- Job: carries heat from a flat hot plate into four glass tubes, and lifts out for washing.
- Tubes: round-bottomed, 42 ±0.5 mm across, liquid up to 50 mm deep, inserted from above.
- It stands by its weight on the plate, between guides whose feet leave 153 x 96 mm; they open out upward. It must stay free there from 20 to 165 °C.
- The surrounding rim's top is 53.5 mm above the plate. Cold, the block is lifted by fingers above that rim; hot, by a handle with an M5 thread over the centre of mass.
- A temperature probe up to 5.5 mm thick goes in from above.
- At most 2 kg. Washed with water.
- Quantity: 1,500 a year.

Heat must spread evenly at under 2 kg, so I use 6061 aluminium: 581 cm³ weighs 1.57 kg. The outline is 152 x 95 mm. At 165 °C the length grows 0.5 mm, half the 1 mm of play.

The wells are 42.8 mm, for glass up to 42.5 mm, with round floors and 60 mm of depth. In a square grid the three walls across 95 mm would be 3.1 mm each; staggered, the body's thinnest wall is 4.8 mm, at its edge.

The body is 50 mm high. Above it only collars with 3.85 mm walls go on to 70 mm, which saves 0.33 kg against a full block and stands 16.5 mm above the rim for fingers. Webs join the collars, and the middle one takes the M5 thread. Notches of 5.5 mm radius let a 10 mm cutter through.

It is milled from flat bar in two set-ups, the underside flat for contact, then anodised against washing. A 6 mm hole, 35 mm deep, takes the probe.

The part in build123d (millimetres):

```python
"""Block."""

from functools import cache
from build123d import *

BLOCK_W, BLOCK_D, BLOCK_R = 152, 95, 3
BLOCK_H, WELL_DEPTH = 50, 60
WELL_D, COLLAR_D, COLLAR_H, WEB_R, FOOT_R, BREAK = 42.8, 50.5, 20, 5.5, 0.5, 0.5  # for round-bottomed glass tubes of 42 +-0.5
WELLS = [(-49.8, -21.3), (-19, 21.3), (19, -21.3), (49.8, 21.3)]
PROBE_HOLE, PROBE_D = (53, -21.3), 6
PROBE_DEPTH, HANDLE_M, HANDLE_DEPTH = 35, 5, 12
LOW, HIGH = (Align.CENTER, Align.CENTER, Align.MIN), (Align.CENTER, Align.CENTER, Align.MAX)


def slab(w, d, r, start, end, taper=0, at=(0, 0), on=Plane.XY, mode=Mode.ADD):
    """A rounded pad or pocket from z = start to z = end, narrowing on its way."""
    with BuildSketch(on.offset(start)) as outline:
        with Locations(at):
            RectangleRounded(w, d, r)
    face = outline.sketch.face() if end > start else -outline.sketch.face()
    extrude(face, abs(end - start), taper=taper, mode=mode)


def rod(d, start, end, spots=((0, 0),), mode=Mode.ADD):
    with Locations(*[(x, y, min(start, end)) for x, y in spots]):
        Cylinder(d / 2, abs(end - start), align=LOW, mode=mode)


def top_edges(part):
    return part.faces().sort_by(Axis.Z)[-1].outer_wire().edges()


def bottom_edges(part):
    return part.faces().sort_by(Axis.Z)[0].outer_wire().edges()


@cache
def collar_outline():
    with BuildSketch() as outline:
        with Locations(*WELLS):
            Circle(COLLAR_D / 2 + WEB_R)
        offset(amount=-WEB_R)
    return outline.sketch


top = BLOCK_H + COLLAR_H
bowl = top - WELL_DEPTH + WELL_D / 2
with BuildPart() as block:
    slab(BLOCK_W, BLOCK_D, BLOCK_R, 0, BLOCK_H)
    chamfer(bottom_edges(block), BREAK)
    with BuildSketch(Plane.XY.offset(BLOCK_H)):
        add(collar_outline())
    extrude(amount=COLLAR_H)
    chamfer(top_edges(block), BREAK)
    shelf = block.faces().filter_by(Plane.XY).sort_by(Axis.Z)[1]
    fillet(shelf.inner_wires()[0].edges(), FOOT_R)
    rod(WELL_D, bowl, top, WELLS, Mode.SUBTRACT)
    with Locations(*[(x, y, bowl) for x, y in WELLS]):
        Sphere(WELL_D / 2, arc_size2=0, align=HIGH, mode=Mode.SUBTRACT)
    rod(HANDLE_M, top - HANDLE_DEPTH, top, mode=Mode.SUBTRACT)  # M5 for a lifting handle
    rod(HANDLE_M - 0.8, top - HANDLE_DEPTH - 3, top, mode=Mode.SUBTRACT)
    rod(PROBE_D, BLOCK_H - PROBE_DEPTH, BLOCK_H, [PROBE_HOLE], Mode.SUBTRACT)
    mouths = block.faces().sort_by(Axis.Z)[-1].inner_wires().sort_by(SortBy.LENGTH)[1:]
    chamfer([edge for mouth in mouths for edge in mouth.edges()], BREAK)

result = block.part
```
